A robot's swing motor stands beside the swing axis, because cables rise through the middle. This gear takes the motor's turn to the hollow input shaft of the reducer.
- Pinion: module 4, 19 teeth, 20°, 182 mm from the axis. Its teeth run from 2 mm below the shaft's flange face to 30 mm above it.
- Input shaft: spigot 136, flange 180 across, eight tapped M8 on a 160 circle.
- A fixed roof lies 32 mm above the flange face.
- Peak torque on this gear 330 N m, in both directions, in grease.
- Slack between the teeth shows at the tool, but 0.3 mm is acceptable.
- Cost counts: 300 a year, and flank grinding would go outside.

The centre distance fixes the teeth: 2 × 182 / 4 − 19 = 72. I make them 28 wide, so the pinion overlaps them by 2 mm on each side and small errors in height don't matter.

Peak force at the teeth is 330 / 0.144 = 2.3 kN. That bends them at about 2,300 / (28 × 4 × 0.43) = 48 MPa, which is little. Wear over years of reversing decides the material instead: 16MnCr5, turned from a ring, hobbed and case hardened. The flanks stay as hobbed. Each tooth is 0.14 thinner than nominal, which with an equal pinion gives 0.28 mm of slack. Only the bore is ground, since it centres the gear.

The roof leaves just 4 mm above the teeth, so screw heads can't stand on top. I dish the upper face to a web 14 thick inside a 240 circle. The M8 heads then end 6 mm below the rim, and the dish saves weight as well.

The part in build123d (millimetres):

```python
"""J1 wheel."""

import math
from collections import namedtuple
from types import SimpleNamespace as Sizes
from build123d import *

Holes = namedtuple("Holes", "way spots face d depth thread sink reamed pitch", defaults=(0, None, False, 0))
CLEAR = {3: 3.4, 4: 4.5, 5: 5.5, 6: 6.6, 8: 9, 10: 11, 12: 13.5, 14: 15.5, 16: 17.5}  # ISO 273
KEY_PLAY = 0.08  # DIN 6885 keyways, D10
CENTRE = (0, 0)


def sense(way):
    return -1 if way[0] == "-" else 1


def ring(d, count, start=0, at=CENTRE):
    return arc(d, [start + 360 * k / count for k in range(count)], at)


def arc(d, angles, at=CENTRE):
    return [(at[0] + d / 2 * math.cos(math.radians(a)), at[1] + d / 2 * math.sin(math.radians(a))) for a in angles]


def clear(way, spots, face, size, depth, sink=None):
    return Holes(way, spots, face, CLEAR[size], depth, 0, sink)


J1_WHEEL = Sizes(module=4, teeth=72, start=0, end=28, bore=136, screw=8, screws=ring(160, 8), web=14, dish=240, pilot=0)
BACKLASH = 0.035  # of the module, off each tooth: 0.28 between this gear and its pinion. A gear maker would grind the flanks after hardening; here only the seats are ground
AXES = {"x": Vector(1, 0, 0), "y": Vector(0, 1, 0), "z": Vector(0, 0, 1)}
CUT, KEEP = Mode.SUBTRACT, Mode.INTERSECT


def point(axis, at, s):
    return Vector(*at[:"xyz".index(axis)], s, *at["xyz".index(axis):])


def across(axis, s=0):
    return {"x": Plane.YZ.offset(s), "y": Plane.XZ.offset(-s), "z": Plane.XY.offset(s)}[axis]


def facing(way, s, at=CENTRE, turn=0):
    """The place of a piece whose z looks along way."""
    return Location(Plane(point(way[1], at, s), AXES["y" if way[1] == "x" else "x"], AXES[way[1]] * sense(way))) * Rot(0, 0, turn)


def corners(points):
    """A closed path through corners (u, v) or (u, v, radius): for each corner its start, middle and end."""
    path = []
    for before, here, after in zip(points[-1:] + points[:-1], points, points[1:] + points[:1]):
        p, r = complex(*here[:2]), here[2] if len(here) > 2 else 0
        a, b = ((q - p) / abs(q - p) for q in (complex(*before[:2]), complex(*after[:2])))
        half = math.acos(max(-1, min(1, (a / b).real))) / 2
        path.append((p + a * r / math.tan(half), p + (a + b) / abs(a + b) * r * (1 / math.sin(half) - 1), p + b * r / math.tan(half)) if r else (p, p, p))
    return path


def oblong(wide, high, at=CENTRE, r=0):
    return corners([(at[0] + i * wide / 2, at[1] + j * high / 2, r) for i, j in ((-1, -1), (1, -1), (1, 1), (-1, 1))])


def span(u0, u1, v0, v1, r=0):
    return oblong(abs(u1 - u0), abs(v1 - v0), ((u0 + u1) / 2, (v0 + v1) / 2), r)


def sketch(path):
    edges = []
    for (a, m, b), (c, _, _) in zip(path, path[1:] + path[:1]):
        if abs(b - a) > 1e-6:
            edges.append(Edge.make_three_point_arc(*((p.real, p.imag) for p in (a, m, b))))
        if abs(c - b) > 1e-6:
            edges.append(Edge.make_line((b.real, b.imag), (c.real, c.imag)))
    return Face(Wire(edges))


def slab(axis, path, a, b, mode=Mode.ADD, edge=0):
    """Extrudes a path from a to b; edge rounds both of its faces."""
    solid = Solid.extrude(across(axis, a) * sketch(path), AXES[axis] * (b - a))
    if edge:
        solid = solid.fillet(edge, [e for e in solid.edges() if abs((e @ 0 - e @ 1).dot(AXES[axis])) < 1e-6])
    add(solid, mode=mode)


def spin(axis, profile, at=CENTRE, mode=Mode.ADD):
    """Revolves corners (radius, place along the axis, corner radius)."""
    side = AXES["y" if axis == "x" else "x"]
    plane = Plane(point(axis, at, 0), side, side.cross(AXES[axis]))
    revolve(plane * sketch(corners(profile)), Axis(plane.origin, AXES[axis]), mode=mode)


def boss(axis, d, a, b, spots=(CENTRE,), mode=Mode.ADD, bore=0):
    with BuildSketch(across(axis, a)) as circles:
        with Locations(*spots):
            Circle(d / 2)
            if bore:
                Circle(bore / 2, mode=CUT)
    extrude(circles.sketch, abs(b - a), AXES[axis] * math.copysign(1, b - a), mode=mode)


def tool(profile):
    return Solid.revolve(Plane.XZ * sketch(corners(profile)), 360, Axis.Z)


def hole_shape(row):
    """Counterbore above z = 0; thread at its major diameter, drilled depth and drill point below it."""
    size, length = row.thread or (row.d, row.depth)
    top = [(0, row.sink[1] + 1), (row.sink[0] / 2, row.sink[1] + 1), (row.sink[0] / 2, 0), (size / 2, 0)] if row.sink else [(0, 1), (size / 2, 1)]
    pilot = [(row.d / 2, -length), (row.d / 2, -row.depth)] if length < row.depth else []
    return tool([*top, (size / 2, -length), *pilot, (0, -row.depth - 0.3 * row.d)])


def drill(*rows):
    add([facing(row.way, row.face, at) * shape for row in rows for shape in [hole_shape(row)] for at in row.spots], mode=CUT)


def teeth(gear):
    """Involute teeth, 20 degrees; a tooth lies on +x."""
    m, z, angle = gear.module, gear.teeth, math.radians(20)
    pitch = m * z / 2
    base, tip, root = pitch * math.cos(angle), pitch + m, pitch - 1.25 * m

    def half(r):
        lean = math.acos(min(1, base / r))
        return (math.pi / 2 - BACKLASH) / z + math.tan(angle) - angle - math.tan(lean) + lean

    low, bend = max(base, root), 0.45 * m
    foot = half(low) + bend / root * (root + bend < low)
    radii = [low + (tip - low) * (k / 5) ** 1.5 for k in range(6)]
    edges = []
    for k in range(z):
        def at(r, a):
            return r * math.cos(math.tau * k / z + a), r * math.sin(math.tau * k / z + a)
        rise, fall = [at(r, -half(r)) for r in radii], [at(r, half(r)) for r in radii[::-1]]
        edges += [Edge.make_spline(rise), Edge.make_three_point_arc(rise[-1], at(tip, 0), fall[0]), Edge.make_spline(fall)]
        for side, start in ((-1, rise[0]), (1, fall[-1])):
            if root + bend < low:
                edges.append(Edge.make_three_point_arc(at(root, side * foot), at(root + 0.3 * bend, side * (half(low) + 0.3 * bend / root)), at(root + bend, side * half(low))))
            if root < low:
                edges.append(Edge.make_line(at(root + bend * (root + bend < low), side * half(low)), start))
        edges.append(Edge.make_three_point_arc(at(root, foot), at(root, math.pi / z), at(root, math.tau / z - foot)))
    return Face(Wire(edges))


def tip_radius(gear):
    return gear.module * (gear.teeth / 2 + 1)


def wheel_blank(gear):
    bore, tip = gear.bore / 2, tip_radius(gear)
    hub, inside = ([(gear.hub / 2, 0), (gear.hub / 2, gear.start)], [(gear.throat / 2, gear.web), (gear.throat / 2, gear.pilot), (bore, gear.pilot)]) if gear.pilot else ([], [(bore, gear.web)])
    return [(bore + 0.5, 0), *hub, (tip, gear.start), (tip, gear.end), (gear.dish / 2, gear.end), (gear.dish / 2, gear.web), *inside, (bore, 0.5)]


def wheel_holes(gear):
    return clear("+z", gear.screws, gear.web, gear.screw, gear.web - gear.pilot + 2)


gear = J1_WHEEL
blank = wheel_blank(J1_WHEEL)

with BuildPart() as wheel:
    extrude(Plane.XY.offset(gear.start) * teeth(gear), gear.end - gear.start, (0, 0, 1))
    for a, b in ((blank[0][1], gear.start), (gear.end, max(z for _, z in blank))):
        if b > a:
            boss("z", 2 * tip_radius(gear), a, b)
    spin("z", [(r + (r >= tip_radius(gear)), z) for r, z in blank], mode=KEEP)
    if hasattr(gear, "motor"):
        wide, deep = gear.motor.key  # DIN 6885
        slab("z", span(0, gear.motor.shaft / 2 + deep, -(wide + KEY_PLAY) / 2, (wide + KEY_PLAY) / 2), 0, gear.motor.tip + 1, CUT)
    if hasattr(gear, "screws"):
        drill(wheel_holes(gear))

result = wheel.part
```
